A finger presses a toaster down by this part, with up to 25 N, some 3 mm beyond the tip of a steel arm that sticks out of the shell. Measure back from that tip. The arm is 2 mm thick and 5 mm high. Between 11.2 and 10 mm its underside steps up, leaving 4 mm, and at 3.5 mm a barb stands 0.45 mm below the underside, facing the shell. The part must push on by hand after the shell is fitted, and stay on. The arm's slot in the shell is 5 mm wide, framed by wire that comes within 14 mm of the tip; the place where the arm emerges should be covered. A separate coloured ring, 27.7 mm outside, 19 mm bore and 3 mm high, is bonded round the top. The place is warm, not hot. Volume: 200,000 a year.

It is a visible part that needs a springy catch and little heat resistance, so I mould it in ABS. The round body is 28 mm across, enough for a fingertip, and cored from below to walls of 1.6 to 1.8 mm. A spigot of 18.9 mm on top centres the ring.

A slide forms the socket from the shell's side. It is 13 mm deep and 2.2 mm wide, with two crush ribs 0.2 mm high on each side, which leave 1.8 mm between them for the arm to press into. A plain socket 0.04 mm narrower than the arm wouldn't ensure the fit: 2 mm sheet varies by about 0.1 mm either way, so some knobs would rattle and others would be too tight to push on by hand. The ribs are 0.3 mm wide and stand only along the inner 4 mm. With ABS yielding at about 45 MPa and a friction of 0.3, the four take about 4 × 0.3 × 4 × 45 × 0.3 = 65 N to push on; along the whole socket they would take about 210 N, too much by hand. The 25 N load acts 16 mm from the mouth, and presses with about 31 N at the socket's inner end.

The socket's floor is a tongue 7.6 mm long, freed by the core. It bends 0.45 mm as the barb passes, about 2% strain at its 1 mm root, but only once. Then its end stands behind the barb.

A plate 28 mm wide and 10 mm high covers the slot round the arm. It stops 13 mm back from the arm's tip, 1 mm short of the wire.

The model, in CadQuery:

```python
"""Lever knob.

The origin is on the round body's axis, at its underside. The arm's tip comes at x = -3, and the shell lies toward -X.
"""

import cadquery as cq

STROKE, LOST_MOTION = 63, 9  # the knob travels the sum of both; ARM_Z is the arm's height with the knob down
LEVER_T = 2
SOCKET_W = LEVER_T + 0.2  # takes the thickest sheet
CRUSH_H, CRUSH_W, CRUSH_L, CRUSH_Z = 0.2, 0.3, 4, (3, 4.7)  # crush ribs, which grip the thinnest too
ARM_Z = 62
ARM_H = 5
ARM_STEP = 1
ARM_END = 198
BARB_X = 194.5
KNOB_X, KNOB_D, KNOB_H, RING_H, RING_BORE, GUARD_X, GUARD_W = 201, 28, 10, 3, 19, 185, 28
KNOB_Z = ARM_Z + STROKE + LOST_MOTION - 1


def span(x0, x1, y0, y1, z=0):
    """A rectangle between limits, at height z."""
    centre = ((x0 + x1) / 2, (y0 + y1) / 2, z)
    return cq.Workplane("XY", origin=centre).rect(abs(x1 - x0), abs(y1 - y0))


def cone(r0, r1, h):
    """A cone standing on the origin."""
    return cq.Workplane(obj=cq.Solid.makeCone(r0, r1, h))


def arm_socket(beyond=0):
    """Its mouth is deeper than the arm's barb; its floor, the tongue, rises to catch it."""
    x, z = GUARD_X - KNOB_X, ARM_Z + STROKE + LOST_MOTION - KNOB_Z
    barb, end = BARB_X - KNOB_X, ARM_END - KNOB_X
    return (
        cq.Workplane("XZ")
        .polyline([
            (x - beyond, z),
            (x + 1.8, z),
            (barb - 1, z + ARM_STEP),
            (end, z + ARM_STEP),
            (end, z + ARM_H),
            (x - beyond, z + ARM_H),
        ])
        .close()
        .extrude(SOCKET_W / 2, both=True)
    )


def crush_rib(side, z):
    """It rises over its first millimetre to lead the arm in, and runs to the socket's end, so that the slide can draw out."""
    start, end, wall = ARM_END - KNOB_X - CRUSH_L, ARM_END - KNOB_X + 1, SOCKET_W / 2
    points = [(start, wall), (start + 1, wall - CRUSH_H), (end, wall - CRUSH_H), (end, wall + 1), (start, wall + 1)]
    return cq.Workplane("XY", origin=(0, 0, z)).polyline([(x, side * y) for x, y in points]).close().extrude(CRUSH_W)


r, shoulder, guard = KNOB_D / 2, KNOB_H - RING_H, GUARD_X - KNOB_X

knob = (
    cone(r, r - 0.15, shoulder)
    .union(cq.Workplane("XY", origin=(0, 0, shoulder)).circle(RING_BORE / 2 - 0.05).extrude(RING_H - 1.3))
    .cut(cone(r - 1.8, r - 1.95, shoulder - 1.6))
    .cut(cone(RING_BORE / 2 - 1.6, RING_BORE / 2 - 1.9, KNOB_H - 3.1))
)

# guard that hides the slot
knob = knob.union(
    span(guard, guard + 1.8, -GUARD_W / 2, GUARD_W / 2)
    .extrude(KNOB_H, taper=0.6)
    .edges(">Z and |X")
    .fillet(2.5)
)

# neck
knob = knob.union(span(guard + 1, -r + 1.6, -4, 4).extrude(shoulder - 0.2, taper=1))

# rib round the arm
knob = knob.union(
    span(-RING_BORE / 2, ARM_END - KNOB_X + 1.5, -2.6, 2.6, z=KNOB_H - 3.1).extrude(3.1 - KNOB_H, taper=1)
)
knob = knob.union(
    span(-r + 1, -RING_BORE / 2 + 1, -2.5, 2.5, z=shoulder - 1).extrude(1 - shoulder, taper=1)
)

socket = arm_socket(1)
for z in CRUSH_Z:
    for side in (-1, 1):
        socket = socket.cut(crush_rib(side, z))  # what the socket leaves uncut stands as a rib
knob = knob.cut(socket)

# frees a tongue that snaps behind the arm's barb
tongue = span(guard, BARB_X - KNOB_X - 0.1, -SOCKET_W / 2, SOCKET_W / 2).extrude(1.4 + ARM_STEP)
knob = knob.cut(span(guard + 1.8, ARM_END - KNOB_X, -2.8, 2.8).extrude(1.4 + ARM_STEP).cut(tongue))

result = knob
```
